A lever inside a prosthetic digit turns on a steel pin of 5 mm and has to be kept to one side of the link. The gap to fill on the pin is 6 mm, from the link's cheek to the lever's face, and the lever must stay free. In the thumb a stainless rope of 1.8 mm bends round this piece near the end of the travel, running along as it does, and presses it with up to 370 N. The link's outline has a radius of 3.7 mm round the pin, and nothing should stand out of it. There are three to a hand, or 600 a year, greased at the yearly service.

This is a spacer that must also be a roller: if it stood still, the moving rope would saw into it. So it is a plain tube that turns on the pin, with a bore of 5.1 mm.

Phosphor bronze runs well on a greased steel pin. The pressure is low, 370 / (5.1 x 5.8) = 13 MPa. It is turned from bar and blackened.

The length is 5.8 mm, which leaves 0.2 mm in the gap so that neither spacer nor lever binds. The outside is 6.6 mm: it stays 0.4 mm inside the link's outline and gives a wall of 0.75 mm. It has no groove, because the rope's place is set by the pulleys before and after it, and a plain tube can go on either way round.

CAD program (CadQuery, mm):

```python
"""Lever spacer. Keeps the lever to one side. It turns on the pin, greased: in the last part of the thumb's travel the main cable runs under it, as under a roller."""

import cadquery as cq

BARREL_W = 17.4
CHEEK_T = 2
LEVER_X = (-0.7, 0.7, 5, 6.5)
SPACER_D = 6.6
LEVER_PIN_D = 5

z0 = CHEEK_T + 0.15 - BARREL_W / 2
z1 = LEVER_X[0] - 0.05

result = (
    cq.Workplane("XY", origin=(0, 0, z0))
    .circle(SPACER_D / 2)
    .circle(LEVER_PIN_D / 2 + 0.05)
    .extrude(z1 - z0)
)
```
